Leads pass through a robot joint inside this tube, which also carries the output's angle to an encoder at the rear.
- Heights are from the gear's output face, positive toward the rear.
- Front: pressed into a 16 mm bore that runs from -11 to -4 mm, entering from the gear side. A push-on rubber guard for 15 mm tube, gripping 2.5 mm, follows beyond -11 mm.
- A seal for a 15 mm shaft runs on it from -2.7 to 1.3 mm, at 2,270 rpm. Its free lip is 14.6 mm across, and the tube's rear end has to pass through it without damage.
- Around it turns a motor shaft with a 16 mm bore.
- Rear: the encoder clamps it between 103.4 and 108.4 mm. A second guard grips its last 2.5 mm, from 110.6 mm.
- Plugs of 10.2 × 5.2 mm must pass inside.
- Run-out at most 0.05 mm; grease at the front.
- 2,000 a year, two per robot.

The seal rubs at about 1.8 m/s, and the wall must be thin to leave room for plugs. Stainless 304 stays free of rust without plating, but it is too soft for the seal: the tube has about 200 HV, and a lip seal's track needs about 450 HV (45 HRC), or the lip wears a groove and lets the grease past. So the barrel has hard chrome, of about 900 HV, from the collar to 5 mm. I turn this stretch to 14.86 mm, which leaves 0.43 mm of steel, and the chrome is 0.05 mm thick after it is ground flush with the rest of the barrel at 14.96 mm. I turn the piece from bright tube, have the seal's track chromed, grind the piece between centres and passivate it.

The bore is 14 mm and the barrel 14.96 mm, which leaves 0.5 mm a side in the motor shaft. The tube is 126.6 mm long, with a guard's length at both ends.

So thin a wall would give in a press fit, so the seat is thicker, about 1 mm, and 16.04 mm across. An 18 mm collar, 0.8 mm thick, stops it at -4 mm and ends before the seal. Seat and barrel are ground in one holding, to keep the run-out small at the encoder.

The rear end tapers to 14.6 mm over 1 mm and has a rounded nose. It starts inside the seal's lip and opens it gently.

The model, in CadQuery:

```python
"""Cable tube 20."""

import cadquery as cq

PLAY = 0.02
BEARING_LIP = 1.5
WAVE = 1
COIL_GAP = 1
RECESS = 4
HUB_END = -11
PLATE_LIP = 2.5
LOWER_PILLAR = 18
BOARD_T = 1.6
CABLE_TUBE_WALL, TUBE_SEAT_WALL, TUBE_PRESS, TUBE_COLLAR, TUBE_COLLAR_T = 0.5, 1, 0.02, 1, 0.8  # the tube's thick end is pressed into the flange, up to its collar
TUBE_CONE, TUBE_CONE_L, TUBE_NOSE = 0.2, 1, 0.15  # a cone with a rounded, polished nose starts inside the seal's lip and opens it
GUARD_GRIP = 2.5
BEARINGS = {6803: (17, 26, 5), 6804: (20, 32, 7), 6805: (25, 37, 7)}

gear_l = 30
stack = 13
turns = 5
front = 6805
rear = 6804
tube_d = 15
upper_pillar = 20
nest = 3  # a long stator is set so much nearer to the brake plate, with its windings in the plate's pocket

tube_r = tube_d / 2
tube_bore_r = tube_r - CABLE_TUBE_WALL
tube_seat_r = tube_bore_r + TUBE_SEAT_WALL
# stations along the axis
front_at = gear_l + BEARING_LIP + WAVE
floor = front_at + BEARINGS[front][2]
stack_at = floor + COIL_GAP + turns
plate_at = stack_at + stack + turns + COIL_GAP - nest
brake_at = plate_at + BEARINGS[rear][2] + PLATE_LIP
board_at = brake_at + LOWER_PILLAR
board_top = board_at + BOARD_T
keeper_at = board_top + upper_pillar
tube_top = keeper_at + GUARD_GRIP

TUBE_END = HUB_END - GUARD_GRIP


def cable_tube_outline():
    """Stub for the lower guard, press seat, collar, barrel and leading cone."""
    r, seat_r, collar_r, collar_top = tube_r - PLAY, tube_seat_r + TUBE_PRESS, tube_seat_r + TUBE_COLLAR, TUBE_COLLAR_T - RECESS
    return [(tube_bore_r, TUBE_END), (r - 0.2, TUBE_END), (r, TUBE_END + 0.2), (r, HUB_END), (seat_r, HUB_END + TUBE_CONE_L), (seat_r, -RECESS),
            (collar_r, -RECESS), (collar_r, collar_top), (r, collar_top),
            (r, tube_top - TUBE_CONE_L), (tube_r - TUBE_CONE, tube_top), (tube_bore_r, tube_top)]


def make_cable_tube():
    """It brings the output's angle to the encoder, and the tube seal runs on it. Seat, barrel and cone are ground in one holding, so it runs true within 0.05. The seal's track, from the collar to z = 5, is hard chrome 0.05 thick, ground flush."""
    return (
        cq.Workplane("XZ")
        .polyline(cable_tube_outline())
        .close()
        .revolve(360, (0, 0, 0), (0, 1, 0))
        .faces(">Z")
        .edges(cq.selectors.RadiusNthSelector(-1))
        .fillet(TUBE_NOSE)
    )


result = make_cable_tube()
```
